This member closes the head end of a tilt table's welded base, takes the thrust of the lift and houses the mains inlet. Sizes are from its middle, x across.

- It joins two steel rails, 50 wide and 100 high, whose inner faces are 610 apart.
- On its foot-side face three welded lugs, each 64 high, push outward: 8 kN at x = 0 and 2.1 kN at x = -140 and 140.
- On the outer face, at x = -110, sits a 90 x 50 plate with two M4 screws 74 apart. The C14 inlet behind it is 48 x 29 over its snaps and 24 deep.
- A 7 mm mains lead leaves on the foot side at x = -178 through an M16 x 1.5 gland. An M4 earth screw sits near the inlet.
- Indoor use, wiped with disinfectant.
- 150 a year.

The thrust bends the member horizontally, across its thin direction. As a simply supported beam of 610 it sees 8 × 0.61 / 4 + 2.1 × 0.165 = 1.57 kN m. I use box tube of 50 x 100 x 5 in S235, the same section as the rails, so the ends meet flush and weld all round. The stress at mid-span is about 75 MPa.

The inlet goes inside the tube. Its window is 56 x 34 with corners of 9, which passes the snaps and stays hidden behind the plate. At its edge nearest mid-span the moment has dropped to 1.24 kN m, and the stress in the weakened section is about 80 MPa.

The 5 mm wall takes threads directly: two M4 for the plate, M16 x 1.5 for the gland and M4 for the earth. The earth screw is at x = -98, opposite the window, so it can be reached through it. The tube is sawn square, the window milled, the holes tapped in a jig, and the member is powder coated with the base. The threads and the earth screw's seat, on the inside of the wall, are masked first, as the earth needs bare metal.

The model, in build123d:

```python
"""Head cross member. The tube runs along y, which is the brief's x; here +x points to the foot side and z up."""

from functools import cache
from build123d import *

RAIL_TUBE = (50, 100, 5, 8)
RAIL_X = 330
RAIL_IN = RAIL_X - RAIL_TUBE[0] / 2
INLET_X = -110
INLET_WINDOW = (56, 34, 9)
INLET_SCREWS = 74
BASE_EARTH_X = -98
MAINS_X = -178
GLAND_D = 16


def box_section(section, y=0):
    """The section of a box tube that runs along +y from y."""
    width, height, wall, radius = section
    with BuildSketch(Plane((0, y, 0), x_dir=(1, 0, 0), z_dir=(0, 1, 0))) as sketch:
        RectangleRounded(width, height, radius)
        RectangleRounded(width - 2 * wall, height - 2 * wall, radius - wall, mode=Mode.SUBTRACT)
    return sketch.sketch


@cache
def make_head_cross_member():
    with BuildPart() as member:
        extrude(box_section(RAIL_TUBE), RAIL_IN, both=True)
        with BuildSketch(Plane.YZ), Locations((INLET_X, 0)):
            RectangleRounded(*INLET_WINDOW)
            with GridLocations(INLET_SCREWS, 0, 2, 1):
                Circle(4 / 2)
        extrude(amount=-RAIL_TUBE[0], mode=Mode.SUBTRACT)
        with BuildSketch(Plane.YZ):  # the mains gland, and the base's earth screw opposite the window
            for x, d in ((MAINS_X, GLAND_D), (BASE_EARTH_X, 4)):
                with Locations((x, 0)):
                    Circle(d / 2)
        extrude(amount=RAIL_TUBE[0], mode=Mode.SUBTRACT)
    return member.part


result = make_head_cross_member()
```
